The tilt housing of a duct washing robot has an open end that must be closed against jets of 95 °C water, while a hollow pivot turns in the closure and takes two leads out to the head. From the housing's end face, its bore is 34 mm, its outline is round with a 20.5 mm radius above and 41 mm wide down to a flat foot 18 below the axis, and two M3 threads lie 13.5 below the axis and 15.5 to each side. The pivot's 12 mm journal runs from 7.5 to 18.5 outside the face, where its flange begins, and uses a 12 x 21 x 5 bearing and a 12 x 22 x 5 lip seal; it loads the bearing with about 60 N at 3.5 rpm. Yearly need: 100.

Bearing and seal must be in line with the housing's bore, so I turn spigot, bearing seat and seal seat on one piece of 304 stainless. The flange is then milled to the housing's outline, so nothing stands over its edge.

The 33.95 mm spigot centres the cap and carries an O-ring. Its 31.6 mm groove floor squeezes the 1.5 mm cord by 20%. The O-ring seals by diameter, so two M3 screws through the 2.5 mm flange are enough to hold the cap.

A 28 mm boss reaches 18 mm out, 0.5 mm short of the pivot's flange. The seal takes the outer 5 mm and the bearing the next 5, against an 18.5 mm shoulder that touches only the outer ring. Inside, a cone narrows from 29 mm to that shoulder and guides the leads toward the pivot.

CAD program (build123d, mm):

```python
"""Tilt cap. Closes the housing on an O-ring, and carries the hollow pivot's bearing and seal in its boss."""

import math
from build123d import *

CLEARANCE = {2: 2.4, 2.5: 2.9, 3: 3.4, 4: 4.5, 5: 5.5, 6: 6.6}
LEAD_IN = 0.4
BEARING_W = 5
SEAL_W = 5
TABLE_TOP = 147.5
TILT_Z = 168
BASE_T = 2.5
DRUM_R = 20.5
DRUM_DROP = TILT_Z - TABLE_TOP - BASE_T
DRUM_BORE = 34
CAP_T, CAP_BOSS, CAP_L = 2.5, 28, 18
CAP_SCREWS = [(-15.5, -13.5), (15.5, -13.5)]
CAP_SPIGOT, CAP_ROOM, CAP_GROOVE, CAP_GROOVE_W, CAP_THROAT = 3.6, 29, 31.6, 2, 18.5
CAP_FIT, CAP_GROOVE_Z, CAP_BLANK = 0.05, -2.8, 56
PIVOT_BEARING_OD = 21
PIVOT_SEAL_OD = 22


def tangents(corners):
    """The straight edges of an outline drawn anticlockwise round circles (x, y, r); r is 0 at a sharp corner and negative at a hollow one."""
    edges = []
    for (x0, y0, r0), (x1, y1, r1) in zip(corners, corners[1:] + corners[:1]):
        normal = math.atan2(y1 - y0, x1 - x0) - math.acos((r0 - r1) / math.hypot(x1 - x0, y1 - y0))
        nx, ny = math.cos(normal), math.sin(normal)
        edges.append(((x0 + r0 * nx, y0 + r0 * ny), (x1 + r1 * nx, y1 + r1 * ny)))
    return edges


def outline(corners):
    edges = tangents(corners)
    with BuildSketch() as sketch:
        with BuildLine():
            for (_, _, r), before, (start, end) in zip(corners, edges[-1:] + edges, edges):
                if r:
                    TangentArc(before[1], start, tangent=Vector(before[1]) - Vector(before[0]))
                Line(start, end)
        make_face()
    return sketch.sketch


def stepped(start, lands, inside=False, lead=LEAD_IN):
    """The (r, z) line of a turned outside or bore from its lands (diameter, z where it ends); each edge that stands out is chamfered."""
    way, points, z0 = -1 if inside else 1, [], start
    for k, (d, z1) in enumerate(lands):
        drops = [way * (d - lands[j][0]) / 2 if 0 <= j < len(lands) else math.inf for j in (k - 1, k + 1)]
        a, b = [min(lead, drop / 2, (z1 - z0) / 2.5) if drop > 0 else 0 for drop in drops]
        points += [(d / 2 - way * a, z0), (d / 2, z0 + a)] if a else [(d / 2, z0)]
        points += [(d / 2, z1 - b), (d / 2 - way * b, z1)] if b else [(d / 2, z1)]
        z0 = z1
    return points


def half_section(outside, inside=None):
    inside = inside or [(0, outside[0][1]), (0, outside[-1][1])]
    with BuildSketch(Plane.XZ) as sketch:
        Polygon(*outside, *inside[::-1], align=None)
    return sketch.sketch


def on(z, points):
    return Locations(*[(x, y, z) for x, y in points])


def bored(d, depth):
    """A hole into the face at each place."""
    Cylinder(d / 2, depth, align=(Align.CENTER, Align.CENTER, Align.MAX), mode=Mode.SUBTRACT)


DRUM_OUTLINE = [(0, 0, DRUM_R), (-DRUM_R, -DRUM_DROP, 0), (DRUM_R, -DRUM_DROP, 0)]
CAP_BEARING_Z = CAP_L - SEAL_W - BEARING_W


def cap_outside(flange, groove=True):
    spigot = DRUM_BORE - CAP_FIT
    lands = [(spigot, CAP_GROOVE_Z), (CAP_GROOVE, CAP_GROOVE_Z + CAP_GROOVE_W)] if groove else []
    return stepped(-CAP_SPIGOT, [*lands, (spigot, 0), (flange, CAP_T), (CAP_BOSS, CAP_L)], lead=0.1)


CAP_INSIDE = [*stepped(-CAP_SPIGOT, [(CAP_ROOM, -1)], True)[:2], (CAP_ROOM / 2, -1), *stepped(5, [(CAP_THROAT, CAP_BEARING_Z), (PIVOT_BEARING_OD, CAP_L - SEAL_W), (PIVOT_SEAL_OD, CAP_L)], True)[1:]]

section, shape = half_section(cap_outside(CAP_BLANK), CAP_INSIDE), outline(DRUM_OUTLINE)
with BuildPart() as cap:
    revolve(section, Axis.Z)
    extrude(shape, amount=CAP_L, both=True, mode=Mode.INTERSECT)
    with on(CAP_T, CAP_SCREWS):
        bored(CLEARANCE[3], CAP_T)

result = cap.part
```
